Design the link between a quad's steering arm and one front wheel's knuckle.

Requirements:
1. A bought ball-ended rod end sits at each end. With the wheels straight, the ball centres are 313 mm apart.
2. The rod ends have male M12 × 1.75 shanks, sold with either hand of thread. Each shank is threaded from 20 mm to its end, 55 mm from its ball centre. A 6 mm thin nut locks it against the link; at the middle setting of the toe, the nut's far face lies 33 mm from the ball centre.
3. The wheel's toe must be set on the finished machine, without taking a rod end off. Allow 5 mm of length either way.
4. A rider who forces the bars against a jammed wheel puts up to 4.5 kN along the link, in push or pull.
5. It lives in mud and gets hit by stones.
6. 100 are needed a year.

Toe has to be set with both ends bolted up, so turning the link itself must change its length. I tap one end left-handed and the other right-handed; one turn then moves the balls by 2 × 1.75 = 3.5 mm.

The link needs flats for a spanner along its length, so hexagon bar does the job as sawn: 17 mm across flats in S355, which leaves 2.5 mm of wall round the M12 thread. Round bar would need flats milled.

Its length is 313 − 2 × 33 = 247 mm. Each shank goes 22 mm in. The thread is 28 mm deep, with the tapping drill run on to 35 mm, so each end can close by 6 mm, and can open by 2.5 mm with ample thread left. Closed by 6 mm, the nut lies 21 to 27 mm from the ball centre, still on the shank's thread.

Buckling doesn't matter: over 313 mm Euler's load for the solid hexagon is about 100 kN, against 4.5 kN.

The model, in build123d:

```python
"""Tie rod. The thread at z = 0 is left-handed, so that a spanner on the rod sets the toe."""

from build123d import *

Z = Vector(0, 0, 1)
UP = (Align.CENTER, Align.CENTER, Align.MIN)


def point(place, *p):
    return (place * Pos(*p)).position


AXLE_Z = 305
KINGPIN_X = 360
STEER_EYE = (-36, 118, 19)
STEER_EYE_H = 28
STEM = Pos(0, 88, 438) * Rot(-15, 0, 0)
PITMAN_EYE = (18, 74)
TIE_ROD_FLATS, ROD_END_W, ROD_END_REACH = 17, 26, 33


def drill(d, spots, along=Z, depth=None, reach=120):
    """Holes through (reach long, about each spot), or blind from each spot."""
    with Locations(*[Plane(Vector(p), z_dir=along) for p in spots]):
        Cylinder(d / 2, depth or reach, align=UP if depth else Align.CENTER, mode=Mode.SUBTRACT)


def hexagon(flats):
    with BuildSketch() as sk:
        RegularPolygon(flats / 2, 6, major_radius=False)
    return sk.sketch


TIE_INNER = point(STEM, *PITMAN_EYE, -ROD_END_W / 2)
TIE_OUTER = Vector(STEER_EYE) + Vector(KINGPIN_X, 0, AXLE_Z + (STEER_EYE_H + ROD_END_W) / 2)
TIE_ROD_L = (TIE_OUTER - TIE_INNER).length - 2 * ROD_END_REACH

with BuildPart() as p:
    extrude(hexagon(TIE_ROD_FLATS), TIE_ROD_L)
    for end, along in ((0, Z), (TIE_ROD_L, -Z)):
        drill(12, [(0, 0, end)], along, 28)
        drill(10.2, [(0, 0, end)], along, 35)

result = p.part
```
